A thin nitrile seal wipes a 25 mm rod at each end of a linear bearing. On its own it would dish as the rod drags its lip to and fro, with up to 4 N. Design the stiffener that is bonded into its back.

Datum: the seal's back plane, on the rod's axis. The rubber body is 35.4 mm in diameter and 1.2 mm thick, stiffener included. Its outer edge must stay soft enough to snap into the sleeve, and the rubber inside 27 mm diameter must stay free to flex as the lip. The back rests on a flat steel ring with a 31 mm bore. In the rubber mould the stiffener lies flat on the floor and is centred by its bore.

The seal sees grease, sawdust and -20 to +80 °C. Two go into each of 100,000 bearings a year.

Stiffness against a few newtons needs little metal, and every tenth of a millimetre comes out of the rubber's 1.2 mm. A flat washer of DC01 strip, 0.38 mm thick, leaves 0.82 mm of rubber over it.

The outside is 34.4 mm, which leaves 0.5 mm of soft rubber all round for snapping in. The bore is 28 mm, so it supports the seal 1.5 mm further in than the steel ring behind it, yet stays clear of the lip.

At 200,000 a year I pierce and blank it in one stroke of a compound die, which keeps the bore and the outside concentric. The web is 3.2 mm wide, over eight times the thickness, so it blanks flat. Tumbling removes the burrs. Phosphate and a bonding primer prepare it for the rubber.

The part in OpenSCAD (millimetres):

```openscad
// End ring.

$fn = 256;

ring_d = 34.4;
ring_bore = 28;
ring_thickness = 0.38;  // stiffens the seal

eps = 0.01;

difference() {
    cylinder(d = ring_d, h = ring_thickness);
    translate([0, 0, -eps])
        cylinder(d = ring_bore, h = ring_thickness + 2 * eps);
}
```
